- 6,000 a year: carriers that each hold two JEDEC trays, 322.6 x 135.9 x 7.62 mm, side by side. A tray's body is 315 long; only a tab 92 wide in the middle of each end reaches the full length. Tray and parts weigh up to 0.7 kg.
- Pallets are stored at 15 mm pitch, with parts up to 13 mm above the pallet's underside.
- They slide lengthwise in grooves 4 high. The groove floors are 291.2 apart, the faces between them 283.2.
- Datum: the middle of the rear edge. Stored, a magnet bar holds the pallet's front, 350 from there, at 93 to 133 to one side.
- A hook pulls at the rear with up to 65 N. Its neck is 8 wide, its head 24 wide and 5.5 long, with the pulling shoulder 5.5 inside the edge.
- To push, the head moves 3 further in. Parked, it must pass up and down through all stored pallets with 1.5 to spare.
- Trays are laid in by hand from above and must not shift when the pallet starts or stops.

The magnet bar calls for steel, and the 15 mm pitch for a thin floor. DC01 sheet of 1.52 mm sags by roughly 0.4 mm across the grooves under 25 N, its own weight included.

At 6,000 a year, loose or welded tray stops would cost too much work. A turret punch cuts the blank and lances the stops out of it; one fold makes the front lip, 10 high, for the magnet. Powder coating follows.

Twelve lances, 12 wide, stand round two bays of 136.5 x 323.2, which leaves each tray 0.6 of play. They end 1.4 below the trays' tops. The bays are only 3 apart, less than two sheet thicknesses, so the lances between them are staggered.

The width of 290 leaves 0.6 of play on each side and 3.4 of edge in each groove.

The T slot has a mouth of 11 and a crossbar of 27 x 8.8. Behind it 5.2 mm of sheet take the pull: 32.5 x 4.75/6.85 = 23 MPa.

The part in CadQuery (millimetres):

```python
"""Pallet. From its rear edge, where the hook's T slot is. The lances hold two trays."""

import math
import cadquery as cq

PALLET = (290, 350)
PALLET_T = 1.52
TRAY_BAY, BAY_GAP, BAY_END, LANCE, LANCE_PITCH = (136.5, 323.2), 3, -11, (12, 7), 200  # JEDEC tray bay
HOOK_PLAY = 3
HOOK_HEAD = (-11, -5.5)
HOOK_SLOT = (HOOK_HEAD[0] - HOOK_PLAY, HOOK_HEAD[1] + 0.3)


def about(centre, size):
    return centre - size / 2, centre + size / 2


BAYS = [(x, BAY_END - TRAY_BAY[1] / 2) for x in about(0, TRAY_BAY[0] + BAY_GAP)]


def pallet_lances():
    """Six round each bay, as the middle of the face that meets the tray, and the way that it looks in degrees."""
    lances = []
    for x, y in BAYS:
        for u, turn in zip(about(x, TRAY_BAY[0]), (0, 180)):
            lances += [(u, v + math.copysign(LANCE[0], x), turn) for v in about(y, LANCE_PITCH)]
        lances += [(x - math.copysign(3 * LANCE[0], x), v, turn) for v, turn in zip(about(y, TRAY_BAY[1]), (90, 270))]
    return lances


wide, long = PALLET
pallet = (
    cq.Workplane("XY", origin=(0, 5 - long, 0))
    .box(wide, long - 5, PALLET_T, centered=(True, False, False))
    .edges("|Z")
    .fillet(3)
)

lip = (
    cq.Workplane("YZ")
    .polyline([
        (-long, 10),
        (-long, 0),
        (10 - long, 0),
        (10 - long, PALLET_T),
        (PALLET_T - long, PALLET_T),
        (PALLET_T - long, 10),
    ])
    .close()
    .extrude((wide - 20) / 2, both=True)
    .edges(cq.selectors.NearestToPointSelector((0, -long, 0)))
    .fillet(2 * PALLET_T)
    .edges(cq.selectors.NearestToPointSelector((0, PALLET_T - long, PALLET_T)))
    .fillet(PALLET_T)
)
pallet = pallet.union(lip)

neck = cq.Workplane("XY", origin=(0, -9, 0)).box(11, 9, PALLET_T, centered=(True, False, False))
head = (
    cq.Workplane("XY", origin=(0, HOOK_SLOT[0], 0))
    .box(27, HOOK_SLOT[1] - HOOK_SLOT[0], PALLET_T, centered=(True, False, False))
    .edges("|Z")
    .fillet(1)
)
pallet = pallet.cut(neck).cut(head)

window = cq.Workplane("XY").box(LANCE[1] - PALLET_T / 2, LANCE[0], PALLET_T, centered=(False, True, False))
tab = cq.Workplane("XY", origin=(-PALLET_T, 0, 0)).box(
    PALLET_T, LANCE[0], LANCE[1] + PALLET_T / 2, centered=(False, True, False)
)
for x, y, turn in pallet_lances():
    pallet = pallet.cut(window.rotate((0, 0, 0), (0, 0, 1), turn).translate((x, y, 0)))
    pallet = pallet.union(tab.rotate((0, 0, 0), (0, 0, 1), turn).translate((x, y, 0)))

result = pallet
```
